- A dark inlay that outlines the right ear of a robot's head. It is decoration only.
- It lies in a shallow channel in the ear's outer face, which is curved in both directions. The channel's floor follows that face, 1.3 mm under it.
- Side view, in mm from the inner corner of the channel's lower end, as (back, up).
- Outer edge: (-44, 83.5), (1, 82.5), (27, 73), (38, 49), (30, 20), (13, -4).
- Inner edge: (0, 0), (6, 23), (15, 45), (10, 67), (-12, 75), (-45, 77).
- The channel is 0.1 mm larger all round than these curves.
- Hands stroke and press it; no edge may lift or scratch.
- 300 a year.

This is a curved strip about 88 mm high, 23 mm wide at its broadest, and bent in two directions, so flat sheet would not lie down in the channel. At 300 a year for a piece without any fixings I have it sintered from nylon powder, which needs no mould, then filled and painted dark.

Its outline follows the given curves and so leaves 0.1 mm to the channel's walls; the back leaves the same to the floor. That is room for a thin layer of glue. Sintering holds only about ±0.3 mm over this length, though, and filler and paint add to that, so a strip can come out too large for its channel. Each one is therefore tried in its channel before it is painted, and its sides are rubbed down until it drops in. The back and the sunk part of the sides stay free of filler and paint.

The front stands 0.8 mm above the ear's face and runs parallel to it. With the 1.2 mm that is sunk, the strip is 2 mm thick throughout, stout enough to handle before it is bonded. The channel's walls shield most of its edge. The four corners in the outline are rounded by 1.5 mm, so no sharp tip can catch. The front's own edge, however, stands 0.8 mm proud all round, just where a stroking hand meets it, and would scratch if it were left sharp. It is therefore rounded by 0.5 mm.

The part in build123d (millimetres):

```python
"""Right ear rim, drawn in the robot's axes: x to its left, y to its back, z up from the floor. The zero of the brief's side view lies at y = 184, z = 907."""

from functools import cache
from math import cos, exp, hypot, pi, radians, sin
from build123d import *

UP = (0, 0, 1)
LEFT = (1, 0, 0)
BOND = 0.1
HEAD_CENTRE, HEAD_HALF, HEAD_FULLNESS = (0, -2, 866.5), (141, 123, 124), (2.7, 2.25, 2.65)
HEAD_TAPER, NAPE = (0.08, 0.07), 8  # narrowing toward the back and toward the crown; the back's overhang
EAR_ROOT, EAR_SPREAD, EAR_SWEEP = (0.59, 0.74, 0.45), (0.26, 0.88), (9, 143, 43)  # root and spread as shares of the head's half sizes
EAR_RIM = [(140, 990.5), (185, 989.5), (211, 980), (222, 956), (214, 927), (197, 903)], [(184, 907), (190, 930), (199, 952), (194, 974), (172, 982), (139, 984)]  # y, z of its outer and inner edge
EAR_RIM_X, EAR_RIM_SUNK, EAR_RIM_PROUD, EAR_RIM_EDGE = 85, 1.3, 0.8, 0.5


def rings(point, depth, steps, turns):
    """The points of point(t, turn), sunk by depth under that surface; the first and the last ring are flat."""
    for k in range(steps + 1):
        t = k / steps
        ring = [point(t, a) - (point(t, a + 1e-3) - point(t, a - 1e-3)).cross(point(t + 1e-4, a) - point(t - 1e-4, a)).normalized() * depth for a in map(radians, turns)]
        if k in (0, steps):
            a, b, c = ring[len(ring) // 6], ring[len(ring) // 2], ring[-1 - len(ring) // 6]
            ring = [p.project_to_plane(Plane(a, z_dir=(b - a).cross(c - a))) for p in ring]
        yield ring


def skin(point, depth, steps, turns, closed=True):
    """A loft through those rings."""
    edges = [Edge.make_spline(ring, periodic=closed, parameters=list(range(len(ring) + closed))) for ring in rings(point, depth, steps, turns)]
    return Solid.make_loft([Wire([edge] if closed else [edge, Edge.make_line(edge @ 1, edge @ 0)]) for edge in edges])


def head_point(t, turn):
    """A full egg, from the right cheek (t = 0) to the left, with both ears drawn out of it."""
    swing = (t - 0.5) * (pi - 0.06)
    unit = sin(swing), cos(swing) * cos(turn), cos(swing) * sin(turn)
    for _ in range(8):
        size = sum(abs(u) ** n for u, n in zip(unit, HEAD_FULLNESS))
        unit = [u * size ** -0.4 for u in unit]
    a, b, c = unit
    p = Vector(HEAD_HALF[0] * a * (1 - HEAD_TAPER[0] * b - HEAD_TAPER[1] * c), HEAD_HALF[1] * b + NAPE * c * b * b * (1 + b), HEAD_HALF[2] * c)
    for side in (1, -1):
        share = exp(-((a - side * EAR_ROOT[0]) / EAR_SPREAD[0]) ** 2 - (hypot(b - EAR_ROOT[1], c - EAR_ROOT[2]) / EAR_SPREAD[1]) ** 2)
        p += Vector(side * EAR_SWEEP[0], *EAR_SWEEP[1:]) * share
    return p + Vector(HEAD_CENTRE)


@cache
def head_skin(depth=0):
    return skin(head_point, depth, 48, [-90 + 9 * k for k in range(40)])


def ear_band(grow=0):
    """The way of the rim, seen from the side."""
    edges, shares = [Edge.make_spline(edge) for edge in EAR_RIM], [k / 12 for k in range(13)]
    with BuildSketch(Plane.YZ.offset(EAR_RIM_X)) as sketch:
        with BuildLine():
            outer, inner = [Spline(*[edge @ t + (Vector(UP).cross(edge % t) + (edge % t) * (2 * t - 1)) * grow for t in shares]) for edge in edges]
            Line(outer @ 1, inner @ 0)
            Line(inner @ 1, outer @ 0)
        make_face()
        fillet(sketch.vertices(), 1.5 + grow)
    return extrude(sketch.sketch, 80, LEFT, mode=Mode.PRIVATE)


@cache
def make_left_ear_rim():
    with BuildPart() as part:
        add(ear_band())
        add(head_skin(-EAR_RIM_PROUD), mode=Mode.INTERSECT)
        fillet(part.faces().filter_by(GeomType.BSPLINE)[0].edges(), EAR_RIM_EDGE)  # the front's edge, which hands stroke
        add(head_skin(EAR_RIM_SUNK - BOND), mode=Mode.SUBTRACT)
    return part.part


with BuildPart() as part:
    mirror(make_left_ear_rim(), Plane.YZ)

result = part.part
```
